We need a replaceable tip for a hollow cylinder rod: hirers ruin the thread that their load screws onto, and the rod itself should survive.

Datum is the rod's front face. The rod is 47.9 outside and tapped M42 x 1.5, 20 deep. Inside it the drive screw's tip, with a circlip 19.5 across, comes to within 14 mm of the datum when the rod is driven hard home. Ahead, the load's coupling has an M30 x 2 thread, 30 deep, and pulls up against a shoulder. The front cover, whose bush bore is 47.96, must slide off over this piece.

The load is 8 kN, push and pull. People tighten the coupling in the field with ordinary spanners, and the rod must not be left to take that torque. Dusty indoor use. Make 450 a year.

A solid piece of C45, turned and threaded from both ends and zinc plated, does the job. The stud is M30 x 2 and 28 long. A relief of 27 diameter at its root lets the coupling pull up to the shoulder, and is the weakest section: 8,000 N / 573 mm² = 14 MPa.

The shoulder is 14 long and no wider than the rod, 47.87, so that the cover slides over it. Two flats, 40.8 apart and 12 long, take a standard 41 spanner, which holds the piece while the load is tightened.

The rear plug is M42 x 1.5 and 17 long, with its own relief at the shoulder. About 8 turns engage. It reaches deeper into the rod than the drive screw's tip allows, so I bore a pocket of 25 x 6 in its end. That leaves 3 mm ahead of the tip.

CAD program (CadQuery, mm):

```python
"""Rod end. z = 0 is the stud's tip, and z runs toward the rod, whose front face (the brief's datum) lies at z = 42."""

import cadquery as cq

LEAD_IN = 0.5  # chamfer on bores, spigots and shaft ends
PRESS = 0.08  # interference of the bush, whose bore closes by half of it
CHROME, RUN = 0.015, 0.06  # plating on the rod, and its play in the pressed bush
ROD_D, STUD_D, STUD_PITCH, STUD_LENGTH, SHOULDER_T = 48, 30, 2, 28, 14  # stud M30 x 2, ISO 261
FLATS_AF, FLATS_LENGTH = 40.8, 12  # a 41 spanner (ISO 272) holds the stud while the load is tightened on it
ROD_GROUND_D = ROD_D - PRESS / 2 - RUN - 2 * CHROME
FINE_PITCH, RELIEF_W = 1.5, 4  # the plug's thread engages about 8 turns, sheared at under 10 MPa by the 8 kN load
PLUG_D, PLUG_LENGTH = 42, 17  # M42 x 1.5 between rod end and rod
TIP_ROOM_D, TIP_ROOM_DEPTH = 25, 6  # clears the drive screw's tip and its circlip with the rod driven hard home

STUD_CHAMFER, PLUG_CHAMFER = 1.5, 1.2
SHOULDER_END = STUD_LENGTH + SHOULDER_T
ROD_END_LENGTH = SHOULDER_END + PLUG_LENGTH
STUD_RELIEF_D = STUD_D - 1.5 * STUD_PITCH
PLUG_RELIEF_D = PLUG_D - 1.6 * FINE_PITCH

# (diameter, z) corners of the turned contour
ROD_END_OUTSIDE = [
    (0, 0),
    (STUD_D - 2 * STUD_CHAMFER, 0),
    (STUD_D, STUD_CHAMFER),
    (STUD_D, STUD_LENGTH - RELIEF_W),
    (STUD_RELIEF_D, STUD_LENGTH - RELIEF_W),
    (STUD_RELIEF_D, STUD_LENGTH),
    (ROD_GROUND_D - 2 * LEAD_IN, STUD_LENGTH),
    (ROD_GROUND_D, STUD_LENGTH + LEAD_IN),
    (ROD_GROUND_D, SHOULDER_END - LEAD_IN),
    (ROD_GROUND_D - 2 * LEAD_IN, SHOULDER_END),
    (PLUG_RELIEF_D, SHOULDER_END),
    (PLUG_RELIEF_D, SHOULDER_END + RELIEF_W),
    (PLUG_D, SHOULDER_END + RELIEF_W),
    (PLUG_D, ROD_END_LENGTH - PLUG_CHAMFER),
    (PLUG_D - 2 * PLUG_CHAMFER, ROD_END_LENGTH),
    (0, ROD_END_LENGTH),
]

flats = (
    cq.Workplane("XY")
    .workplane(offset=STUD_LENGTH)
    .rarray(FLATS_AF + ROD_D, 1, 2, 1)
    .rect(ROD_D, ROD_D)
    .extrude(FLATS_LENGTH)
)

end = (
    cq.Workplane("XZ")
    .polyline([(d / 2, z) for d, z in ROD_END_OUTSIDE])
    .close()
    .revolve(360, (0, 0, 0), (0, 1, 0))
    .cut(flats)
    .faces(">Z")
    .workplane(origin=(0, 0, ROD_END_LENGTH))
    .hole(TIP_ROOM_D, TIP_ROOM_DEPTH)
)

result = end
```
